- The block at the lower end of a robot's thigh: both knee pins are held in it. Yearly need: four.
- Datum: knee axis, midway between the thigh's side plates, which stand 80 mm apart.
- Pins: one from each side, 12 mm across, plus 0.025 for the press, with 20 mm of seat. Their 16 mm collars lie against the block and fill the side plates' bores. Each takes up to 1.4 kN, 14 mm outside the block.
- Side plates: M4 screws 17 in front of and behind the axis, at its height.
- A vertical drive screw ends 15 behind the axis in a needle bearing, 10 across and 8 long, whose top lies 8 above the axis.
- Round that screw, 9 above the axis, stands a buffer ring, 24 across, which the drive's nut may strike.
- A cable clip hangs below on an M3 screw, 11 in front of the axis.
- The shin's parts sweep past 39 mm from the axis; the nearest are the tails of its two motors.

The two pins must share one line or the knee binds. Their 12 mm seat is therefore reamed right through the 80 mm block in one set-up.

The buffer's foot puts the top face 9 mm above the axis, and I make the block even, 18 mm high. That leaves only 3 mm of metal over and under the pins. A pin loaded 14 mm outside presses the mouth of its 20 mm seat with about 50 MPa. With walls this thin I choose 7075, milled from a block.

The rear edge lies 27 mm behind the axis, so the whole buffer ring is supported. The front edge, at 22, leaves 5 mm beyond the screw centres. The farthest corner is under 30 mm from the axis, well inside the shin's sweep.

The needle bearing's seat is bored 0.03 under size to grip the cup, and 4 mm of wall part it from the pins' bore. There are no dowels, since the pins locate the block.

The part in FreeCAD (millimetres):

```python
"""Thigh end block."""

import FreeCAD as App
import Part
from FreeCAD import Vector

BOTH = (-1, 1)
LEAD_IN = 0.5
THIGH_INSIDE = 40
JOINT_BEARING = (12, 28, 8)  # 6001
BLOCK_SCREW_Y = 17
KNEE_GUIDE_Y = -11
NEEDLE_BEARING_OD = 10  # outside diameter, once pressed in
NEEDLE_SEAT = NEEDLE_BEARING_OD - 0.03  # R7, in aluminium
KNEE_BUFFER = (12, 24, 12)
KNEE_DRIVE_Y = 15
KNEE_DRIVE_END = (-163, -145)
X, Z = Vector(1, 0, 0), Vector(0, 0, 1)


def drill(part, point, way, d, depth):
    """A hole from a point on a face; way points out of the work."""
    return part.cut(Part.makeCylinder(d / 2, depth, point, way * -1))


def lead_in(part, point, way, d):
    return part.cut(Part.makeCone(d / 2 + LEAD_IN, d / 2, LEAD_IN, point, way * -1))


def bore(part, point, way, d, depth):
    """A seat with a lead-in."""
    return lead_in(drill(part, point, way, d, depth), point, way, d)


def block(x, y, z):
    """A box between two values on each axis."""
    return Part.makeBox(x[1] - x[0], y[1] - y[0], z[1] - z[0], Vector(x[0], y[0], z[0]))


def middle(span):
    return (span[0] + span[1]) / 2


def cross_block(half, span, depths):
    part = block((-half, half), depths, span)
    for side in BOTH:
        for s in BOTH:
            part = drill(part, Vector(side * half, s * BLOCK_SCREW_Y, middle(span)), X * side, 4, 12)
    return part


def make_thigh_end_block():
    """The knee's block: both knee pins are pressed into it. z = 0 is the drive screw's shoulder, 154 above the knee axis; the front is at -y."""
    bottom, top = KNEE_DRIVE_END
    part = cross_block(THIGH_INSIDE, KNEE_DRIVE_END, (-BLOCK_SCREW_Y - 5, KNEE_DRIVE_Y + KNEE_BUFFER[1] / 2))

    # The knee pins share one bore, with a lead-in at each end
    pin_z = middle(KNEE_DRIVE_END)
    part = bore(part, Vector(THIGH_INSIDE, 0, pin_z), X, JOINT_BEARING[0], 2 * THIGH_INSIDE)
    part = lead_in(part, Vector(-THIGH_INSIDE, 0, pin_z), X * -1, JOINT_BEARING[0])

    part = bore(part, Vector(0, KNEE_DRIVE_Y, top), Z, NEEDLE_SEAT, top - bottom)
    part = drill(part, Vector(0, KNEE_GUIDE_Y, bottom), Z * -1, 3, 9)
    return part.removeSplitter()


result = make_thigh_end_block()
Part.show(result)
```
